The shoulder gearbox of a robot arm is open on its output side. Close it, and carry the output bearing there. Quantity: 40 a year.

Positions run along the joint from the gear wheel's middle:
- Housing: end face at 24, outside 72 mm, bore 59 mm, four M2.5 threads on a 64.5 mm circle.
- Wheel: rim of 58 mm to 6, hub of 28.5 mm to 8.
- Encoder: 36.94 mm outside, glued in, from 8.5 to 15.5, with a 2 mm lead that leaves sideways.
- Angular-contact bearing: 37 mm outside, from 16 to 23, preloaded outward.
- Shaft seal: 35 mm outside, 4 mm wide, on a 28 mm collar outside the bearing.
- The arm's mounting hub turns at 28.

At rated torque the gear puts about 0.6 kN sideways on this bearing. Grease stays in, and rain stays out.

Encoder, bearing and seal share one axis, so one turned piece of 6061-T6 holds all three.

A sleeve, 43 mm outside with a 3 mm wall, reaches in to 8 and ends 2 mm short of the wheel's rim. Its 36.98 mm bore grips the bearing and takes the encoder behind it. At 23 the bore steps down to 35 mm: the 1 mm shoulder takes the preload, and the same 35 mm bore seats the seal.

A 58.9 mm pilot, 4 mm long, centres the cover in the housing with 0.1 mm of play. The flange is 3.5 mm thick and ends at 27.5, so the turning hub passes 0.5 mm away. Four countersunk M2.5 screws leave nothing proud in that gap. A film of non-setting sealant under the flange keeps rain out of the joint with the housing. A 10 mm notch through the sleeve, halfway between two screws, lets the encoder's lead out.

The model, in build123d:

```python
"""Large cover."""

import math
from collections import namedtuple
from build123d import *

UP = (0, 0, 1)
SEAT_TIGHT = 0.02
COVER_PLAY = 0.1  # off the pilots of the bearing covers
CLEAR = {2.5: 2.9, 3: 3.4, 4: 4.5, 5: 5.5, 6: 6.6}
SUNK_HEAD = 2.24  # ISO 10642, times the thread
WORM_M = 1.5
LARGE_TEETH = 36
SHOULDER_D = 72
DRUM_IN = 24
WHEEL_HUB_L = 16
Stack = namedtuple("Stack", "outside width distance low high face floor")
ARM_STACK, TURRET_STACK = (Stack(outside, width, distance, -WHEEL_HUB_L / 2 - width, WHEEL_HUB_L / 2 + distance + width, WHEEL_HUB_L / 2 + distance + width + 5, floor)
                           for outside, width, distance, floor in ((37, 7, 8, -21.5), (42, 9, 12, -24.5)))
COVER_FACE = DRUM_IN + 3.5


def ring(pcd, count, z, start=0, centre=(0, 0)):
    """The points of a bolt circle."""
    turns = [math.radians(start + 360 * k / count) for k in range(count)]
    return [(centre[0] + pcd / 2 * math.cos(t), centre[1] + pcd / 2 * math.sin(t), z) for t in turns]


def facing(points, way):
    return [Location(Plane(p, z_dir=way)) for p in points]


def drill(points, way, d, depth):
    """Holes into the face that looks along way."""
    with Locations(*facing(points, way)):
        Cylinder(d / 2, depth, align=(Align.CENTER, Align.CENTER, Align.MAX), mode=Mode.SUBTRACT)


def cone(points, way, mouth, d):
    with Locations(*facing(points, way)):
        Cone(d / 2, mouth / 2, (mouth - d) / 2, align=(Align.CENTER, Align.CENTER, Align.MAX), mode=Mode.SUBTRACT)


def countersink(points, way, size, depth):
    drill(points, way, CLEAR[size], depth)
    cone(points, way, SUNK_HEAD * size, CLEAR[size])


def outline(section):
    """A half section, given as (diameter, z) or (diameter, z, chamfer) at each corner, as points (radius, z)."""
    spots, points = [Vector(c[0] / 2, c[1]) for c in section], []
    for k, (corner, spot) in enumerate(zip(section, spots)):
        ends = [spot + (spots[(k + i) % len(spots)] - spot).normalized() * corner[2] for i in (-1, 1)] if len(corner) > 2 else [spot]
        points += [(p.X, p.Y) for p in ends]
    return points


def turned(section):
    with BuildSketch(Plane.XZ) as half:
        Polygon(*outline(section), align=None)
    revolve(half.sketch, Axis.Z)


def block(x, y, z, radius=0, along=Axis.Z, mode=Mode.ADD):
    """A block between two values on each axis, with the edges along one axis rounded."""
    with BuildPart(mode=Mode.PRIVATE) as box:
        with Locations((sum(x) / 2, sum(y) / 2, sum(z) / 2)):
            Box(abs(x[1] - x[0]), abs(y[1] - y[0]), abs(z[1] - z[0]))
        if radius:
            fillet(box.edges().filter_by(along), radius)
    add(box.part, mode=mode)


def both(half):
    return (-half, half)


def wheel_room(teeth):
    return WORM_M * (teeth + 2) + 2


def cover_pcd(drum):
    return drum - 7.5


def cover_section(drum, teeth, stack=ARM_STACK):
    bore, skirt, pilot, top = stack.outside - SEAT_TIGHT, stack.outside + 6, wheel_room(teeth) - COVER_PLAY, stack.face - 0.5
    boss = [(drum - 18, COVER_FACE), (drum - 18, top, 0.5)] * (top > COVER_FACE)
    return [(bore, 8, 0.5), (skirt, 8, 0.5), (skirt, 20), (pilot, 20, 0.5), (pilot, DRUM_IN), (drum, DRUM_IN, 0.3), (drum, COVER_FACE, 0.5), *boss, (35, top, 0.3), (35, stack.high), (bore, stack.high)]


drum = SHOULDER_D
teeth = LARGE_TEETH
stack = ARM_STACK

with BuildPart() as cover:
    turned(cover_section(drum, teeth, stack))
    with Locations(Rot(0, 0, 45)):
        block((10, 28), both(5), (8, 15), mode=Mode.SUBTRACT)  # way of the encoder's lead
    countersink(ring(cover_pcd(drum), 4, COVER_FACE), UP, 2.5, 4)

result = cover.part
```
